This part couples a dredge's auger to its oil motor.

- The auger's body is a tube, 114.3 mm outside with a 6 mm wall.
- The motor's shaft is 40 mm in diameter and 80 mm long, with a key 12 mm wide that stands 3 mm proud along 70 mm.
- The shaft's shoulder lies 15 mm beyond the tube's end.
- The auger is located at its far end, so this end must be free to slide by 3 mm and never touch the shoulder.
- Torque is 622 N m in either direction, 720 N m at the peak.
- The far end has a 40 mm bore too, and both must be in line after the auger is finished.
- The motor is pulled off for service.
- One for each machine, 12 a year.

The key decides the length. At 720 N m it pushes with 720 / 0.02 = 36 kN. Over its 58 mm straight part and 3 mm of height that is 207 MPa, which S355 bears; a much shorter hub would not engage the whole key. So the hub is 85 mm long.

It is turned from bar. A 101.9 mm spigot enters the tube's 102.3 mm bore and centres it, and a 12 mm collar, 114.3 mm across, stops against the tube's end for the weld. With the shoulder 15 mm out, that collar leaves the 3 mm of free travel.

The 40.04 mm bore has a broached keyway 12.08 mm wide and 3.3 mm deep, and a 1 mm lead-in at each end to help the motor's shaft in. The bore is finished in line with the far hub after welding, since the weld pulls the tube. A bore turned to its final size at once would leave nothing to finish, so it is turned to 38 mm before welding, which leaves 1 mm a side, and the keyway is broached only after the boring, so that it lies true to the new axis. The far hub needs the same 1 mm a side, which is asked of its designer. The program draws this hub finished. At 40 mm and 12 mm the bore and keyway would have no play on the shaft and its key, though the hub must slide there and let the motor come off: so the bore is finished to between 40.03 and 40.05 mm, and the keyway to between 12.05 and 12.12 mm wide. The outside is painted.

The part in CadQuery (millimetres):

```python
"""Drive hub. z runs from the collar's outer face into the auger's tube, whose end lies at z = 12."""

import cadquery as cq

SHAFT_D = 40
SHAFT_PLAY = 0.04  # 0.03 to 0.05: the hub slides on the shaft
ROUGH_BORE = 38  # as turned before welding
KEY_W = 12
KEY_PLAY = 0.08  # 0.05 to 0.12
KEYWAY = 3.3
PIPE_D = 114.3
PIPE_T = 6
PIPE_BORE = PIPE_D - 2 * PIPE_T
DRIVE_COLLAR = 12
HUB_L = 85


def turned(*outline):
    """A round piece from the (diameter, z) points of its half section, revolved about Z."""
    return (
        cq.Workplane("XZ")
        .polyline([(d / 2, z) for d, z in outline])
        .close()
        .revolve(360, (0, 0), (0, 1))
    )


def hub_bore(d, width, depth, length):
    """A bore with its keyway toward +x."""
    keyway = cq.Workplane("XY").box(d / 2 + depth, width, length, centered=(False, True, False))
    return turned((0, 0), *lead_in_bore(d, length), (0, length)).union(keyway)


def lead_in_bore(d, length):
    return [(d + 2, 0), (d, 1), (d, length - 1), (d + 2, length)]


def hub_outline(collar):
    return [(PIPE_D - 2, 0), (PIPE_D, 1), (PIPE_D, collar), (PIPE_BORE - 0.4, collar), (PIPE_BORE - 0.4, HUB_L - 2), (PIPE_BORE - 4.4, HUB_L)]


def auger_hub(collar):
    """The two hubs are bored in line when the auger is welded."""
    return turned(*hub_outline(collar), *lead_in_bore(ROUGH_BORE, HUB_L)[::-1])


d = SHAFT_D + SHAFT_PLAY  # bored after welding, in line with the far hub
width = KEY_W + KEY_PLAY  # broached after the boring

result = auger_hub(DRIVE_COLLAR).cut(hub_bore(d, width, KEYWAY, HUB_L))
```
